- Carries drive from a motor to a wheel's pinion inside a pool robot, in sandy water.
- Meshes with a 30-tooth motor gear, module 2, 20°, face 8 mm, on a parallel axis 70 mm away. That gear's teeth are thinned by 0.25 mm; 0.5 mm of backlash is wanted in all.
- Mounted on the pinion's shaft, which ends in a shoulder with a 9 mm square, 4.8 mm long. The shoulder is the datum.
- The motor gear's teeth lie 4.5 to 12.5 mm beyond the shoulder.
- A 4 mm thread-forming screw comes through the pinion and reaches 14 mm beyond the shoulder.
- Torque: 1.9 N m with a wheel jammed; 150 rpm in work.
- 80,000 a year.

At module 2 a centre distance of 70 mm needs 70 teeth in all, so this gear has 40. It is acetal, moulded with finished teeth, because it runs wet without grease. The jammed wheel puts 1.9 / 0.040 = 48 N on a tooth, about 9 MPa at its root. That leaves ample reserve, and the teeth can be thinned by 0.25 mm to let sand through.

A solid disc would sink and warp. The rim is 2.6 mm thick under the teeth and stands on a 3 mm web in the middle of the face.

The hub is 16 mm across and reaches out to the shaft's shoulder. Its square socket is 5 mm deep, with a bevelled mouth to find the shaft. Behind it the hub drops to 8.4 mm round a 3.1 mm pilot hole for the screw, long enough for the full 14 mm.

CAD program (CadQuery, mm):

```python
"""Transfer gear. The shaft's shoulder is at z = 12.5, and what lies beyond it runs toward -z; the teeth stand from z = 0 to 8."""

import math
import cadquery as cq

SEAT_DRAFT = 0.7
BIG = (4, 3.1, 4.4, 8.4)
MODULE, BACKLASH, FACE = 2, 0.5, 8
TRANSFER_TEETH = 40
GEAR_X = 139
HUB_X = 151.5
SQUARE = 9
SQUARE_DEEP = 5


def tan(degrees):
    return math.tan(math.radians(degrees))


def polar(r, degrees):
    return r * math.cos(math.radians(degrees)), r * math.sin(math.radians(degrees))


def pad(size, z, deep, draft, r):
    """A square with corners r at z, which narrows by its draft toward z - deep."""
    less = deep * tan(draft)
    top = cq.Sketch().rect(size, size).vertices().fillet(r)
    bottom = cq.Sketch().rect(size - 2 * less, size - 2 * less).vertices().fillet(r - less)
    return (
        cq.Workplane("XY", origin=(0, 0, z))
        .placeSketch(top, bottom.moved(cq.Location(cq.Vector(0, 0, -deep))))
        .loft(ruled=True)
    )


def turned(*points):
    """A section (r, z) turned about the z axis."""
    return cq.Workplane("XZ").polyline(points).close().revolve(360, (0, 0), (0, 1))


def tooth_outline(teeth, root, tip, thicker):
    """Involute teeth of 20 degrees between two radii, thicker than nominal by so much on the pitch circle."""
    pitch = MODULE * teeth / 2
    base = pitch * math.cos(math.radians(20))
    between = (base + tip) / 2

    def half(r):
        angle = math.acos(min(base / r, 1))
        return math.degrees((math.pi * MODULE / 2 + thicker) / (2 * pitch) + tan(20) - math.radians(20) - math.tan(angle) + angle)

    outline = cq.Workplane("XY").moveTo(*polar(root, -half(base)))
    for k in range(teeth):
        middle = 360 * k / teeth
        outline = (
            outline.lineTo(*polar(base, middle - half(base)))
            .threePointArc(polar(between, middle - half(between)), polar(tip, middle - half(tip)))
            .lineTo(*polar(tip, middle + half(tip)))
            .threePointArc(polar(between, middle + half(between)), polar(base, middle + half(base)))
            .lineTo(*polar(root, middle + half(base)))
        )
        if k < teeth - 1:
            outline = outline.lineTo(*polar(root, middle + 360 / teeth - half(base)))
    return outline.close()


def spur(teeth):
    pitch = MODULE * teeth / 2
    return tooth_outline(teeth, pitch - 1.25 * MODULE, pitch + MODULE, -BACKLASH / 2).extrude(FACE)


def hub_radius(below):
    return 8 + below * tan(SEAT_DRAFT)


def drive_hub(z):
    """The hub that takes a pinion's square and its screw, with its face at z."""
    socket = pad(SQUARE + 0.1, z, SQUARE_DEEP, 0.5, 1)
    lead_in = pad(SQUARE + 1, z, 1, 30, 1.5)
    screw = cq.Workplane("XY", origin=(0, 0, z)).circle(BIG[1] / 2).extrude(-17)
    hub = turned(
        (0, z),
        (hub_radius(0), z),
        (hub_radius(SQUARE_DEEP + 2.5), z - SQUARE_DEEP - 2.5),
        (BIG[3] / 2, z - SQUARE_DEEP - 2.5),
        (BIG[3] / 2 - 0.1, z - 16),
        (0, z - 16),
    )
    return hub, socket.union(lead_in).union(screw)


def spoked_gear(teeth, hub):
    """A gear with a web in the middle of its rim."""
    inside = MODULE * (teeth / 2 - 1.25) - 2.6
    gear = spur(teeth)
    for z0, z1 in ((0, 2.5), (FACE, FACE - 2.5)):
        gear = gear.cut(turned((hub, z0), (inside, z0), (inside - 0.1, z1), (hub + 0.1, z1)))
    return gear


hub, socket = drive_hub(HUB_X - GEAR_X)
result = spoked_gear(TRANSFER_TEETH, BIG[3] / 2 - 0.2).union(hub).cut(socket)
```
